A toothed belt turns the hollow input of a robot's forearm reducer. This is the pulley on that input.
- Datum: the input's end face and axis. The input is 54 mm outside and 36 mm inside, with six M4 threads, 9.5 mm deep, on a 45 mm circle.
- A tube of leads, 26 mm outside, passes through the middle and turns slowly with the forearm.
- The belt is HTD 3M, 9 mm wide, its middle 7.5 mm from the datum face.
- The motor's pulley has 40 teeth and a flange on each side. The reduction must be 1.6 to 1.
- Up to 4 N m at about 3100 rpm, reversing constantly.
- The belt is slipped on sideways after both pulleys are fitted.
- 400 a year, in a closed, dry housing.

Forty teeth times 1.6 gives 64, a pitch diameter of 61.1 mm. The belt pulls with 4/0.0306 = 131 N, which aluminium carries easily, and a light rim helps a joint that keeps reversing. I turn the blank from 6061-T6 tube, because the middle is open anyway, and mill the grooves.

A 2 mm deep lip fits over the input's 54 mm end and centres the pulley, so the screws only clamp. The six holes run straight through 12.3 mm of metal. The bore matches the input's 36 mm and leaves 5 mm round the lead tube.

The toothed face is 9.6 mm wide for the 9 mm belt and has no flanges. Those on the motor's pulley already guide the belt, and a plain rim lets it slide on from the side.

The part in build123d (millimetres):

```python
"""Roll pulley."""

import math
from typing import NamedTuple
from build123d import *

LEAD_IN = 0.6  # chamfer of bores and spigots
SUB = Mode.SUBTRACT
PITCH = {3: 0.5, 4: 0.7, 5: 0.8, 6: 1.0, 8: 1.25, 10: 1.5, 12: 1.75}
CLEAR = {3: 3.4, 4: 4.5, 5: 5.5, 6: 6.6, 8: 9, 10: 11}
HEAD = {3: 5.5, 4: 7, 5: 8.5, 6: 10, 8: 13, 10: 16}


class Holes(NamedTuple):
    """Like holes that enter one face; the face's z points out of the metal."""

    face: Plane
    spots: list
    d: float
    depth: float  # of the full diameter or the thread
    pitch: float = 0  # tapped
    reamed: bool = False
    sink: tuple = ()  # counterbore: diameter, depth

    @property
    def drill(self):
        return round(self.d - self.pitch + 0.001, 1) if self.pitch else round(self.d - (0.5 if self.d > 13 else 0.2) * self.reamed, 1)

    @property
    def drilled(self):
        return self.depth + 3 * self.pitch + 0.5 * self.reamed

    def seats(self, above=0.0, frame=Location()):
        return [frame * self.face.location * Pos(x, y, above) for x, y in self.spots]


def tapped(face, spots, m, depth, pitch=None):
    return Holes(face, spots, m, depth, pitch or PITCH[m])


def clearance(face, spots, m, depth, sunk=0):
    return Holes(face, spots, CLEAR[m], depth, sink=(HEAD[m] + 1.5, sunk) if sunk else ())


def circle_of(pcd, count, start=0.0, centre=(0, 0)):
    return [polar(pcd / 2, start + k * 360 / count, centre) for k in range(count)]


def polar(r, angle, centre=(0, 0)):
    return centre[0] + r * math.cos(math.radians(angle)), centre[1] + r * math.sin(math.radians(angle))


def plan(z, x=0, y=0):
    """Looks up; its coordinates are x, y."""
    return Plane((x, y, z), (1, 0, 0), (0, 0, 1))


def under(z, x=0, y=0):
    """Looks down; its coordinates are x, -y."""
    return Plane((x, y, z), (1, 0, 0), (0, 0, -1))


def outline(plane, points):
    """A closed sketch through corners (x, y) or (x, y, radius)."""
    if sum(a[0] * b[1] - a[1] * b[0] for a, b in zip(points, [*points[1:], points[0]])) < 0:
        points = points[::-1]
    spots, turns = [Vector(p[0], p[1]) for p in points], []
    for k, p in enumerate(points):
        here, a, b = spots[k], (spots[k - 1] - spots[k]).normalized(), (spots[(k + 1) % len(spots)] - spots[k]).normalized()
        r, half = p[2] if len(p) > 2 else 0, math.radians(a.get_angle(b)) / 2
        turns.append((here + a * (r / math.tan(half)), here + (a + b).normalized() * (r / math.sin(half) - r), here + b * (r / math.tan(half))) if r else (here, None, here))
    edges = []
    for (start, middle, end), following in zip(turns, turns[1:] + turns[:1]):
        if middle:
            edges.append(Edge.make_three_point_arc(start, middle, end))
        if (following[0] - end).length > 1e-6:
            edges.append(Edge.make_line(end, following[0]))
    return Face(Wire(edges)).moved(plane.location)


def arcs(plane, chain):
    """A closed sketch, anticlockwise, of lines (two points) and arcs (three)."""
    return Face(Wire([Edge.make_line(*p) if len(p) == 2 else Edge.make_three_point_arc(*p) for p in chain])).moved(plane.location)


def turn(points, plane=Plane.XY, mode=Mode.ADD):
    """Revolves the half section (radius, height) about the plane's z."""
    revolve(outline(Plane(plane.origin, plane.x_dir, -plane.y_dir), points), Axis(plane.origin, plane.z_dir), mode=mode)


def rod(d, z0, z1, lead_in=(0, 0), mode=Mode.ADD):
    """Adds a round step along z, with a chamfer at either end."""
    r, (a, b) = d / 2, lead_in
    turn([(0, z0), *([(r - a, z0), (r, z0 + a)] if a else [(r, z0)]), *([(r, z1 - b), (r - b, z1)] if b else [(r, z1)]), (0, z1)], mode=mode)


def bore(face, *steps):
    """Sinks a stepped bore, (diameter, depth) from the mouth inward, with a lead-in at each step."""
    points, top = [(0, 0.0)], 0
    for d, depth in steps:
        points += [(d / 2 + LEAD_IN, -top), (d / 2, -top - LEAD_IN), (d / 2, -depth)]
        top = depth
    turn([*points, (0, -top)], face, SUB)


def drill(*sets):
    """Sinks holes, with their drill points, threads and counterbores."""
    for h in sets:
        point = h.drill / 2 / math.tan(math.radians(59))
        mouth = [(h.sink[0] / 2, 0), (h.sink[0] / 2, -h.sink[1]), (h.d / 2, -h.sink[1])] if h.sink else [(h.d / 2, 0)]
        pilot = [(h.drill / 2, -h.depth), (h.drill / 2, -h.drilled)] if h.drill < h.d else []
        tool = Solid.revolve(outline(Plane.XZ, [(0, 0), *mouth, (h.d / 2, -h.depth), *pilot, (0, -h.drilled - point)]), 360, Axis.Z)
        add([tool.moved(seat) for seat in h.seats()], mode=SUB)


class Reducer(NamedTuple):
    """A reducer with its own output bearing. Origin on the flange's seat, output toward +z."""

    name: str
    ratio: float
    grams: float
    flange: float
    flange_z: tuple
    bolts: tuple  # circle, count, thread
    spigot: float
    body: float
    body_z: tuple
    output: float
    output_z: float
    out_bolts: tuple
    shaft: tuple  # the input's steps: diameter, from, to
    hollow: float = 0
    rings: tuple = ()  # bores of the O-rings under the flange and in the output face

    @property
    def spots(self):
        return circle_of(self.bolts[0], self.bolts[1], 180 / self.bolts[1])

    @property
    def out_spots(self):
        return circle_of(self.out_bolts[0], self.out_bolts[1], 180 / self.out_bolts[1])

    @property
    def out_holes(self):
        return tapped(plan(self.output_z), self.out_spots, self.out_bolts[2], 2 * self.out_bolts[2])

    @property
    def dowel(self):
        return self.out_bolts[0] / 2, 0


REDUCER_4 = Reducer("strain wave reducer, sealed, hollow unit 32, 50 to 1, 76 N m, bore 36, crossed roller bearing for a tilting moment of 580 N m", 50, 4360, flange=147, flange_z=(0, 11), bolts=(132, 12, 5), spigot=115, body=115, body_z=(-32.5, 20),
                    output=97, output_z=25, out_bolts=(72, 12, 5), shaft=((54, -39.5, -25), (78, -25, -7), (44, -7, 24)), hollow=36)
BELT_PITCH = 3
PITCH_LINE = 0.381
GROOVE_W = 2
GROOVE_DEPTH = 1.28
PULLEY_FACE = 9.6


class Belt(NamedTuple):
    """Teeth of the belt, of the reducer's pulley and of the motor's; from the hubs' ends to the belt's middle."""

    teeth: int
    large: int
    small: int
    large_reach: float
    small_reach: float

    @property
    def centres(self):
        r1, r2, c = pitch_r(self.large), pitch_r(self.small), self.teeth
        for _ in range(20):
            lean = math.asin((r1 - r2) / c)
            c = (self.teeth * BELT_PITCH - math.pi * (r1 + r2) - 2 * lean * (r1 - r2)) / (2 * math.cos(lean))
        return c

    @property
    def lean(self):
        return math.asin((pitch_r(self.large) - pitch_r(self.small)) / self.centres)

    @property
    def run(self):
        return self.centres * math.cos(self.lean)

    @property
    def clocks(self):
        """The angles at which a groove of each pulley takes a tooth."""
        top = 90 - math.degrees(self.lean)
        return top + 180 / self.large, top - (BELT_PITCH / 2 - self.run) % BELT_PITCH * 360 / (BELT_PITCH * self.small)

    def point(self, s, h):
        """The place s along the loop, clockwise from the top of the large pulley, and h outside the cords."""
        r1, r2, c, a, run = pitch_r(self.large), pitch_r(self.small), self.centres, self.lean, self.run
        wrap = r2 * (math.pi - 2 * a)
        if s < run:
            return (r1 + h) * math.sin(a) + s * math.cos(a), (r1 + h) * math.cos(a) - s * math.sin(a)
        if s < run + wrap:
            return polar(r2 + h, 90 - math.degrees(a + (s - run) / r2), (c, 0))
        if s < 2 * run + wrap:
            return c + (r2 + h) * math.sin(a) - (s - run - wrap) * math.cos(a), -(r2 + h) * math.cos(a) - (s - run - wrap) * math.sin(a)
        return polar(r1 + h, math.degrees(a - (s - 2 * run - wrap) / r1) - 90)


def pitch_r(teeth):
    return teeth * BELT_PITCH / (2 * math.pi)


BELT_4 = Belt(92, 64, 40, 7.5, 18)
PULLEY_4_HUB = 57.5
PULLEY_4_LIP = 2
PULLEY_4_SPOTS = circle_of(45, 6)
PULLEY_4_HOLES = clearance(plan(BELT_4.large_reach + PULLEY_FACE / 2), PULLEY_4_SPOTS, 4, BELT_4.large_reach + PULLEY_FACE / 2 + 1)


def pulley_outline(plane, teeth):
    """Round-bottomed grooves, one of them on +x."""
    r, half, step, chain = pitch_r(teeth) - PITCH_LINE, GROOVE_W / 2, 360 / teeth, []
    middle, mouth = r - GROOVE_DEPTH + half, math.degrees(math.asin(half / r))
    for k in range(teeth):
        a, b = (polar(half, k * step + way, polar(middle, k * step)) for way in (-90, 90))
        chain += [(polar(r, k * step - mouth), a), (a, polar(middle - half, k * step), b), (b, polar(r, k * step + mouth))]
        chain.append([polar(r, k * step + turned) for turned in (mouth, step / 2, step - mouth)])
    return arcs(plane, chain)


start = BELT_4.large_reach - PULLEY_FACE / 2
with BuildPart() as pulley:
    rod(PULLEY_4_HUB, -PULLEY_4_LIP, start)
    extrude(pulley_outline(plan(start), BELT_4.large), PULLEY_FACE)
    bore(under(-PULLEY_4_LIP), (REDUCER_4.shaft[0][0], PULLEY_4_LIP), (REDUCER_4.hollow, PULLEY_4_LIP + start + PULLEY_FACE))
    drill(PULLEY_4_HOLES)

result = pulley.part
```
